This plate is the lower spine of a powered back-support exoskeleton; 1,500 a year are needed, for wet work at -20 to 45 °C. With x from the centre line and height from the winch axis, in mm, it takes M4 winch screws at (±56.5, 0) and (±55.5, 62), M3 belt screws at (±33, 127) and (±33, 153), and 4 mm nut sleeves for a battery pouch at (±47.5, 206) and for the 34.5 mm wide upper spine at x ±12.25, heights 352.25, 365.75, 383.25 and 396.75; a 25 mm strap pulls outward and 33° upward from (±70, 157), and a cord with a 13 mm grommet is laid in from the right edge at (54, 42). The winch axis lies 44 mm behind the plate and pulls down with 196 N, which passes to the upper spine, while belt and body steady the plate.

Everything mates on two flat faces, so the piece is routed from 3 mm phenolic laminate sheet, with no mould and at a low sheet price.

The neck is as wide as the upper spine, 34.5 mm, and runs into a body about 170 mm wide through 70 mm radii. Each side strap loops through a slot of 29 x 3.5 mm, with at least 7 mm of plate outside it. Square edges would chafe the webbing, so the slot is rounded to 1 mm on both faces, and so is the plate's outer edge for 40 mm where the strap bends round it. The rest of the outline stays square, which leaves the neck its full section. The cord's slot is 14 mm wide and open at the right edge, so the grommet need not be threaded through. A window at the winch and two in the fork take out weight.

The neck is the weak spot. At each row of two 4.2 mm holes 26.1 mm of width remains, and each newton metre of bending gives 26 MPa there. The full 196 N at 44 mm would give 220 MPa, too much for phenolic. The plate therefore relies on belt and body for support, and needs a load test before use.

The model, in build123d:

```python
"""Back plate, drawn from the centre line and the winch axis; Z = 0 is the wearer's face.
Values over 500 below are heights above the floor, where the winch axis lies at AXIS_Z."""

import math
from build123d import *

PLATE_T = 3
STEM = 17.25                                 # half width
SPLICE_Z = 947.5
SPLICE_X = 12.25
SPLICE_ROWS = (-22.25, -8.75, 8.75, 22.25)
BACK_PLATE = [(STEM, 975, 2), (STEM, 907, 70), (78, 798, 15), (85, 745, 150), (84, 695, 80), (77, 665, 8), (63, 655, 4), (63, 562, 8)]
FORK_WINDOW = [(15, 859.5, 10.5), (32, 859.5, 10.5), (58.5, 812, 12), (58.5, 798, 6), (15, 798, 4)]
WINCH_WINDOW = (48, 56, 10, 606)             # width, height, radius, centre's height: in front of the winch
PLATE_HOLES = [(65, 796, 5.5), (73.5, 769, 3), (73.5, 699, 3), (68.5, 672, 4.5)]
EDGE_SLOT_X, EDGE_SLOT_W, EDGE_SLOT_L, EDGE_SLOT_ZS = 65.5, 6.5, 31, (769, 697.5)
WEB_SLOT_W, WEB_SLOT_L = 3.5, 28             # for 25 mm webbing
M3_CLEAR, M4_CLEAR = 3.4, 4.5
SLEEVE_NUT_HOLE = 4.2
BELT_POSTS = [(s * 33, z) for s in (-1, 1) for z in (700, 726)]
AXIS_Z = 573
SHELL_SCREW = (55.5, 62)
CORD_EXIT = (54, 42)
CORD_SLOT = 14
SHIELD_SCREW_X = 56.5
SIDE_STRAP_AT = (70, 730)
SIDE_STRAP_ANGLE = 33
STRAP_EDGE_R = 1                             # on both faces, where the webbing bends round the plate
STRAP_RIM = (90, 740, 20, 40)                # round the outer edge under a side strap: centre, width, length
FLAP_SCREWS = (47.5, 779)


def sind(a):
    return math.sin(math.radians(a))


def cosd(a):
    return math.cos(math.radians(a))


def polar(r, a):
    return (r * cosd(a), r * sind(a))


def rounded(corners):
    """A polygon whose corners (x, y, radius) are rounded."""
    with BuildSketch() as shape:
        Polygon(*[c[:2] for c in corners], align=None)
        for x, y, r in corners:
            if r:
                fillet(shape.vertices().sort_by_distance((x, y, 0))[0], r)
    face = shape.sketch.face()
    return Sketch([face if face.normal_at().Z > 0 else -face])


def both_halves(half):
    return [c for c in half if c[0]] + [(-x, y, r) for x, y, r in reversed(half) if x]


def mirrored(corners, side):
    return [(side * c[0], *c[1:]) for c in corners]


def lowered(corners, z):
    return [(c[0], c[1] - z, *c[2:]) for c in corners]


def back_plate_outline():
    with BuildSketch() as plate:
        add(rounded(both_halves(BACK_PLATE)))
        for s in (-1, 1):
            add(rounded(mirrored(FORK_WINDOW, s)), mode=Mode.SUBTRACT)
            with Locations(*[(s * EDGE_SLOT_X, z) for z in EDGE_SLOT_ZS]):
                RectangleRounded(EDGE_SLOT_W, EDGE_SLOT_L, 2, mode=Mode.SUBTRACT)
            x, z = SIDE_STRAP_AT
            dx, dz = polar(WEB_SLOT_W / 2, SIDE_STRAP_ANGLE)
            with Locations((s * (x - dx), z - dz)):
                SlotOverall(WEB_SLOT_L + 1, WEB_SLOT_W, rotation=90 + s * SIDE_STRAP_ANGLE, mode=Mode.SUBTRACT)
        with Locations((0, WINCH_WINDOW[3])):
            RectangleRounded(*WINCH_WINDOW[:3], mode=Mode.SUBTRACT)
        with Locations((CORD_EXIT[0] + CORD_SLOT / 2, AXIS_Z + CORD_EXIT[1])):       # the cord is laid in from the edge
            SlotCenterToCenter(CORD_SLOT, CORD_SLOT, mode=Mode.SUBTRACT)
    return Pos(0, -AXIS_Z) * plate.sketch


def back_plate_holes():
    """x, height above the winch axis, diameter."""
    half = [*lowered(PLATE_HOLES, AXIS_Z), *[(SPLICE_X, SPLICE_Z + z - AXIS_Z, SLEEVE_NUT_HOLE) for z in SPLICE_ROWS],
            (FLAP_SCREWS[0], FLAP_SCREWS[1] - AXIS_Z, SLEEVE_NUT_HOLE), (SHIELD_SCREW_X, 0, M4_CLEAR), (*SHELL_SCREW, M4_CLEAR)]
    return half + mirrored(half, -1) + [(*at, M3_CLEAR) for at in lowered(BELT_POSTS, AXIS_Z)]


def strap_rim(outline, side):
    """The strip of plate at the outer edge under a side strap, with that edge rounded."""
    x, z, width, length = STRAP_RIM
    with BuildPart() as rim:
        extrude(outline, PLATE_T, dir=(0, 0, 1))
        with Locations((side * x, z - AXIS_Z)):
            Box(width, length, 4 * PLATE_T, mode=Mode.INTERSECT)
        fillet(rim.edges().filter_by(GeomType.CIRCLE), STRAP_EDGE_R)       # it runs on along the straight edges beside the arc
    return rim.part


outline = back_plate_outline()
holes = back_plate_holes()
thickness = PLATE_T

with BuildPart() as plate:
    extrude(outline, thickness, dir=(0, 0, 1))
    slot_ends = plate.edges().filter_by(GeomType.CIRCLE).filter_by(lambda e: abs(e.radius - WEB_SLOT_W / 2) < 0.01)
    fillet(slot_ends, STRAP_EDGE_R)          # it runs on along the slots' sides
    for s in (-1, 1):                        # the outer edge is rounded under the straps alone
        with Locations((s * STRAP_RIM[0], STRAP_RIM[1] - AXIS_Z)):
            Box(*STRAP_RIM[2:], 4 * thickness, mode=Mode.SUBTRACT)
        add(strap_rim(outline, s))
    for x, y, d in holes:
        with Locations((x, y, thickness)):
            Hole(d / 2)

result = plate.part
```
